- Spur wheel that takes a robot waist motor's drive into a hollow reducer. It runs in grease at up to 1,290 rpm, with 100 N·m at peak.
- Datum: the end face of the reducer's centre gear. A spigot of 77.97 mm, which slides into a bore that grips a 78 mm bearing, stands 6 mm above it, bored 64 mm and opened to 72 mm at its top. Six M6 threads lie on a 94 mm circle.
- Mating pinion: 30 teeth, module 2, 20°, on 120 mm centres. Its teeth reach from 2.5 mm below the datum to 20.5 mm above.
- The wheel also holds a ball bearing (60 × 78 × 10 mm) directly above the spigot. The bearing's inner ring, 68 mm over its shoulder, sits on a tube and must turn freely.
- Room: a 192 mm bore, with a roof 22 mm above the datum.
- Tooth flanks can't be ground.
- 40 a year.

Centres of 120 mm with a 30-tooth pinion give 90 teeth and a 184 mm tip circle, 4 mm clear of the chamber all round. The tooth force is 100 / 0.09 = 1,110 N. On an 18 mm face that is 1,110 / (18 × 2) = 31 MPa before the tooth-form factor, so the face width is ample, and the pinion's teeth overlap it at both ends.

One 78 mm bore, 16 mm deep, fits over the spigot and then takes the bearing. A 2 mm lip with a 72 mm hole closes it, so the outer ring is trapped without a circlip while the inner ring runs clear.

The roof is only 4 mm above the wheel and an M6 head is 6 mm high, so the screws sink into 7 mm counterbores.

The wheel is turned, drilled, hobbed and case-hardened from 16MnCr5, and only the bearing seat is ground. The teeth are cut 0.04 mm thin to leave room for growth in the quench.

The part in build123d (millimetres):

```python
"""J1 wheel."""

import math
from typing import NamedTuple
from build123d import *

WAYS = {"+X": ((0, 1, 0), (1, 0, 0)), "-X": ((0, -1, 0), (-1, 0, 0)), "+Y": ((-1, 0, 0), (0, 1, 0)),
        "-Y": ((1, 0, 0), (0, -1, 0)), "+Z": ((1, 0, 0), (0, 0, 1)), "-Z": ((1, 0, 0), (0, 0, -1))}
TAP_DRILL = {2.5: 2.05, 3: 2.5, 4: 3.3, 5: 4.2, 6: 5, 8: 6.8, 10: 8.5, 12: 10.2, 14: 12, 16: 14, 20: 17.5, 22: 21}
CLEARANCE = {2.5: 2.9, 3: 3.4, 4: 4.5, 5: 5.5, 6: 6.6, 8: 9, 10: 11, 12: 13.5, 16: 18}
COUNTERBORE = {2.5: 5, 4: 8, 5: 10, 6: 11, 8: 15, 10: 18, 16: 32}
SUNK_HEAD = 2.24  # ISO 10642: head over thread
LEAD_IN = 0.5


class Holes(NamedTuple):
    """Round holes or seats that open toward way at the points."""
    way: str
    points: list
    d: float
    depth: float
    thread: float = 0  # length of the thread
    cbore: tuple = ()  # diameter, depth
    lead: float = 0  # chamfer or countersink at the mouth
    fit: bool = False  # H7
    through: bool = False


class Gear(NamedTuple):
    """A spur gear; shift and the thinning of its teeth are parts of the module."""
    module: float
    teeth: int
    shift: float
    thinning: float


class Pair(NamedTuple):
    pinion: Gear
    wheel: Gear


def spur_pair(module, pinion, wheel, thinning, shift=0):
    return Pair(Gear(module, pinion, shift, thinning), Gear(module, wheel, -shift, thinning))


def facing(way, at=(0, 0, 0)):
    """way: an axis by name, or the x and z directions of a slanted plane."""
    return Plane(at, *WAYS.get(way, way))


def bolt_circle(way, centre, d, count, first=0):
    turns = [math.radians(first + 360 * k / count) for k in range(count)]
    return [facing(way, centre).from_local_coords((d / 2 * math.cos(t), d / 2 * math.sin(t), 0)) for t in turns]


def polar(radius, degrees):
    return radius * math.cos(math.radians(degrees)), radius * math.sin(math.radians(degrees))


def clear(way, points, size, depth, cbore=0, sunk=False):
    return Holes(way, points, CLEARANCE[size], depth, cbore=(COUNTERBORE[size], cbore) if cbore else (),
                 lead=sunk * (SUNK_HEAD * size - CLEARANCE[size]) / 2, through=True)


N7 = 0.012
J1_GEARS = spur_pair(2, 30, 90, 0.02)
BEARING_6812 = (60, 78, 10, 68)


def tip(gear):
    return gear.module * (gear.teeth + 2 + 2 * gear.shift)


J1_WHEEL_W = 18
J1_WHEEL_BORE = 72
J1_WHEEL_CIRCLE = 94
J1_SPIGOT_L = 6  # of the centre gear in the wheel; it shuts the bearing in under the wheel's lip


class Turned(NamedTuple):
    start: float
    outside: list  # a step with two diameters is a cone
    inside: list = []
    edge: float = LEAD_IN


J1_WHEEL = Turned(0, [(tip(J1_GEARS.wheel), J1_WHEEL_W)], [(BEARING_6812[1] - N7, J1_SPIGOT_L + BEARING_6812[2]), (J1_WHEEL_BORE, J1_WHEEL_W)])  # the cable tube slides into its bearing
J1_WHEEL_HOLES = clear("+Z", bolt_circle("+Z", (0, 0, J1_WHEEL_W), J1_WHEEL_CIRCLE, 6), 6, J1_WHEEL_W, cbore=7)
DOWN = (Align.CENTER, Align.CENTER, Align.MAX)


def drill(*patterns):
    """Cuts hole patterns into the part that is being built."""
    for h in patterns:
        mouths = [facing(h.way, p) for p in h.points]
        steps = [(h.d, h.thread), (TAP_DRILL[h.d], h.depth)] if 0 < h.thread < h.depth else [(h.d, h.depth)]
        with Locations(*mouths):
            for d, depth in [*steps, *([h.cbore] if h.cbore else [])]:
                Cylinder(d / 2, depth, align=DOWN, mode=Mode.SUBTRACT)
            if h.lead:
                Cone(h.d / 2, h.d / 2 + h.lead, h.lead, align=DOWN, mode=Mode.SUBTRACT)


def polygon(plane, points, radius=0):
    if sum(a[0] * b[1] - a[1] * b[0] for a, b in zip(points, [*points[1:], points[0]])) < 0:
        points = points[::-1]
    with BuildSketch(plane) as outline:
        Polygon(*points, align=None)
        if radius:
            fillet(outline.vertices(), radius)
    return outline.sketch


def spun(points, plane=Plane.XY, mode=Mode.ADD):
    """Revolves (radius, height) points about the plane's z axis."""
    revolve(polygon(Plane(plane.origin, plane.x_dir, -plane.y_dir), points), Axis(plane.origin, plane.z_dir), mode=mode)


def lathe_line(start, steps, edge, side, stock=()):
    """(radius, z) along one side of a turned piece, its outer corners broken by edge; side is 1 outside and -1 inside. stock: (diameter, allowance) for grinding."""
    corners, z = [], start
    for *ds, end in steps:
        corners += [(d / 2, at, dict(stock).get(d, 0), way, len(ds)) for d, at, way in ((ds[0], z, 1), (ds[-1], end, -1))]
        z = end
    line = []
    for k, (r, z, extra, way, cone) in enumerate(corners):
        other = k - way
        drop = side * (r - corners[other][0]) if 0 <= other < len(corners) else math.inf
        if drop > 1.5 * edge and cone == 1:
            line += [(r - side * edge, z), (r + side * extra, z + way * (edge + extra))][::way]
        elif not line or line[-1] != (r + side * extra, z):
            line.append((r + side * extra, z))
    return line


def turn(piece, plane=Plane.XY):
    outside = lathe_line(piece.start, piece.outside, piece.edge, 1)
    inside = lathe_line(piece.start, piece.inside, piece.edge, -1) if piece.inside else [(0, piece.start), (0, piece.outside[-1][-1])]
    spun(outside + inside[::-1], plane)


def cut_teeth(gear, z0, z1):
    """Involute gaps, 20 degrees, with a tooth on +x."""
    module, teeth, shift, thinning = gear
    pitch, pressure = module * teeth / 2, math.radians(20)
    base, root, top = pitch * math.cos(pressure), pitch - (1.25 - shift) * module, pitch + (1.1 + shift) * module
    involute = lambda a: math.tan(a) - a
    half_gap = lambda r: math.degrees((math.pi / 2 + thinning - 2 * shift * math.tan(pressure)) * module / (2 * pitch) - involute(pressure) + involute(math.acos(min(base / r, 1))))
    foot = max(base, root + 0.3 * module)
    with BuildSketch(Plane.XY.offset(z0)) as gaps:
        with BuildSketch(mode=Mode.PRIVATE) as gap:
            with BuildLine():
                for side in (1, -1):
                    ThreePointArc(*(polar(r, side * half_gap(r)) for r in (foot, (foot + top) / 2, top)))
                    Polyline(polar(foot, side * half_gap(foot)), *([polar(root + 0.3 * module, side * half_gap(foot))] if foot > root + 0.31 * module else []), polar(root, side * half_gap(foot) / 2), (root, 0))
                Polyline(polar(top, half_gap(top)), (top + module, 0), polar(top, -half_gap(top)))
            make_face()
        with PolarLocations(0, teeth, 180 / teeth):
            add(gap.sketch)
    extrude(gaps.sketch, z1 - z0, mode=Mode.SUBTRACT)


with BuildPart() as wheel:
    turn(J1_WHEEL)
    cut_teeth(J1_GEARS.wheel, 0, J1_WHEEL_W)
    drill(J1_WHEEL_HOLES)

result = wheel.part
```
